We need the piece that guides the lock balls of a robot tool changer and closes its air cylinder. Take the lock axis at the coupling face as datum, forwards positive.

It bolts into a 93 x 62 mm pocket, corners R6, 6 mm deep, with M8 countersunk screws at (±32, ±16.5). Behind the pocket is a 52 mm bore that ends at -10.8; release air enters it through its wall at about -10 and must not be blocked. Round the bore's mouth a 53 x 1.5 O-ring lies in a seat 56 mm across and 1.15 mm deep, which this piece must close. A 31.95 mm rod slides 13 mm through the piece, sealed by a 32 x 2 O-ring; its nose reaches +20.5, and its collar must stop at -11. A 3 mm dowel on the piston, at radius 20.5 and -22.5°, reaches +4.4.

Ball centres lie at +10: four 12 mm balls on the diagonals, four 10 mm balls on the axes. Locked, the centres are 21.6 and 20.7 mm out. Released, the balls reach 23.4 and 24.1 mm and must lie inside; none may fall out. The tool seats on the plate around it, not here. Pull is up to 5.1 kN, tilt 120 N m. Make 1,200 a year.

Hard balls press and slide in this piece, so it is 16MnCr5, milled and turned, case hardened, ground, and nickel plated except in the bore and on the pilot.

The boss is 49 mm across, just enough to hide balls that reach 24.1 mm when released, and 21 mm high to cover the rod's nose. Each ball hole has 0.2 mm of play and a mouth 0.3 mm narrower than its ball, which keeps it captive. Balls load from inside the bore.

Eight holes leave webs only 1.1 mm wide at the bore, but they widen outward to about 300 mm² in all: 6,500 / 300 = 22 MPa under the full pull and the piston's push. Their section modulus is about 2,900 mm³, so the tilt adds at most 120,000 / 2,900 = 41 MPa. That makes 63 MPa, against a yield of about 600 MPa in the steel's core.

The flange front lies 0.3 mm behind the coupling face, so the tool can't seat on it. Behind, a 51.97 mm pilot centres the piece and a spigot ends at -11 as the piston's stop. A second groove in the bore holds grease ahead of the rod seal.

The part in build123d (millimetres):

```python
"""Ball cage."""

import math
from build123d import *

EDGE = 0.4
DRILL_POINT = 118
MOUTH_D = 52
BORE_LEAD, LEAD_ANGLE = 0.4, 30  # lead-in for the seals
GROOVE_W = 2.7
ROD_GROOVE_D = 35.3
ROD_GROOVE_Z = -8
FLANGE_W, FLANGE_H, FLANGE_R, FLANGE_EDGE = 92, 61, 10, 0.5
FLANGE_T = 6  # from the coupling face to the flange's back
FLANGE_SINK = 0.3  # keeps its unground front behind the coupling face, so that the tool seats on the body
BOSS_D, BOSS_H, BOSS_CHAMFER, BOSS_ROOT = 49, 21, 3, 0.5
CAGE_BORE, CAGE_MOUTH = 32, 0.8
PILOT_D, PILOT_END, SPIGOT_D, SPIGOT_END = MOUTH_D - 0.03, -9.3, 47, -11
GREASE_D, GREASE_W, GREASE_Z = 33.5, 2, 1  # this groove greases the rod and traps dirt ahead of the guide and its seal
SCREW_X = 32
SCREW_Y = 16.5
SCREW_HOLE_D = 9
SCREW_SINK_D = 18
BALL_Z, LOCK_BALL_D, CATCH_BALL_D = 10, 12, 10  # the large balls clamp; the small ones go out first and in last, and catch a tool only in mid-stroke
LOCK_ANGLES, CATCH_ANGLES = (45, 135, 225, 315), (0, 90, 180, 270)
BALL_PLAY, BALL_LIP, CATCH_SINK_D = 0.2, 0.3, 11.8  # each mouth is narrower than its ball
LIP_RADIUS = {LOCK_BALL_D: 23.55, CATCH_BALL_D: 22.3}  # from the axis to the back of the lip, which a loaded ball never reaches
DOWEL_RADIUS = 20.5
DOWEL_ANGLE = -22.5
DOWEL_WAY_D, DOWEL_WAY_END = 3.4, 5
SIDES = (-1, 1)
SCREWS = [(s * SCREW_X, t * SCREW_Y) for s in SIDES for t in SIDES]
DOWEL_AT = (DOWEL_RADIUS * math.cos(math.radians(DOWEL_ANGLE)), DOWEL_RADIUS * math.sin(math.radians(DOWEL_ANGLE)))
UP = (Align.CENTER, Align.CENTER, Align.MIN)
DOWN = (Align.CENTER, Align.CENTER, Align.MAX)


def point_length(d):
    """Length of a twist drill's cone."""
    return d / 2 / math.tan(math.radians(DRILL_POINT / 2))


def lead_length(step):
    """Length of a seal's lead-in that is step deep."""
    return step / math.tan(math.radians(LEAD_ANGLE))


def half_section(points):
    """A face from (radius, z) points, to revolve about Z."""
    with BuildSketch(Plane.XZ) as section:
        with BuildLine():
            Polyline(points, close=True)
        make_face()
    return section.sketch


def drilling(d, depth, thread=None, thread_depth=0):
    """What a drill, and a tap after it, take out below z = 0."""
    mouth = [(thread / 2, 0), (thread / 2, -thread_depth), (d / 2, -thread_depth)] if thread else [(d / 2, 0)]
    with BuildPart() as hole:
        revolve(half_section([(0, 0), *mouth, (d / 2, -depth), (0, -depth - point_length(d))]), Axis.Z)
    return hole.part


def radial(angle, radius):
    """In the plane of the balls, looking outward."""
    way = Vector(1, 0, 0).rotate(Axis.Z, angle)
    return Plane(way * radius + Vector(0, 0, BALL_Z), x_dir=(0, 0, 1), z_dir=way)


with BuildPart() as cage:
    with BuildSketch(Plane.XY.offset(-FLANGE_SINK)):
        RectangleRounded(FLANGE_W, FLANGE_H, FLANGE_R)
    extrude(amount=FLANGE_SINK - FLANGE_T)
    chamfer(cage.edges().group_by(Axis.Z)[-1], FLANGE_EDGE)

    # Boss in front, pilot and spigot behind
    revolve(half_section([
        (0, BOSS_H), (BOSS_D / 2 - BOSS_CHAMFER, BOSS_H), (BOSS_D / 2, BOSS_H - BOSS_CHAMFER), (BOSS_D / 2, -FLANGE_T),
        (PILOT_D / 2, -FLANGE_T), (PILOT_D / 2, PILOT_END + EDGE), (PILOT_D / 2 - EDGE, PILOT_END),
        (SPIGOT_D / 2, PILOT_END), (SPIGOT_D / 2, SPIGOT_END), (0, SPIGOT_END)]), Axis.Z)
    for z, d in ((-FLANGE_SINK, BOSS_D), (-FLANGE_T, PILOT_D)):
        fillet(cage.edges().filter_by(GeomType.CIRCLE).filter_by(lambda e: math.isclose(e.arc_center.Z, z) and math.isclose(e.radius, d / 2)), BOSS_ROOT)

    # Bore, with the grooves for rod seal and grease
    bore, front, back = CAGE_BORE / 2, ROD_GROOVE_Z + GROOVE_W / 2, ROD_GROOVE_Z - GROOVE_W / 2
    revolve(half_section([
        (0, BOSS_H), (bore + CAGE_MOUTH, BOSS_H), (bore, BOSS_H - CAGE_MOUTH), (bore, front), (ROD_GROOVE_D / 2, front),
        (ROD_GROOVE_D / 2, back), (bore, back), (bore, SPIGOT_END + lead_length(BORE_LEAD)), (bore + BORE_LEAD, SPIGOT_END),
        (0, SPIGOT_END)]), Axis.Z, mode=Mode.SUBTRACT)
    with Locations((0, 0, GREASE_Z)):
        Cylinder(GREASE_D / 2, GREASE_W, mode=Mode.SUBTRACT)

    # Ball holes, each with a lip at its outer mouth
    for d, angles in ((LOCK_BALL_D, LOCK_ANGLES), (CATCH_BALL_D, CATCH_ANGLES)):
        with Locations([radial(a, LIP_RADIUS[d]) for a in angles]):
            Cylinder((d + BALL_PLAY) / 2, LIP_RADIUS[d] - CAGE_BORE / 2 + d / 4, align=DOWN, mode=Mode.SUBTRACT)
            Cylinder((d - BALL_LIP) / 2, d / 2, align=UP, mode=Mode.SUBTRACT)
    with Locations([radial(a, BOSS_D / 2) for a in CATCH_ANGLES]):
        Cone(0, CATCH_SINK_D / 2, CATCH_SINK_D / 2, align=DOWN, mode=Mode.SUBTRACT)

    with Locations([(x, y, -FLANGE_SINK) for x, y in SCREWS]):
        CounterSinkHole(SCREW_HOLE_D / 2, SCREW_SINK_D / 2, FLANGE_T, 90)
    with Locations(Location((*DOWEL_AT, SPIGOT_END), (180, 0, 0))):
        add(drilling(DOWEL_WAY_D, DOWEL_WAY_END - SPIGOT_END), mode=Mode.SUBTRACT)

result = cage.part
```
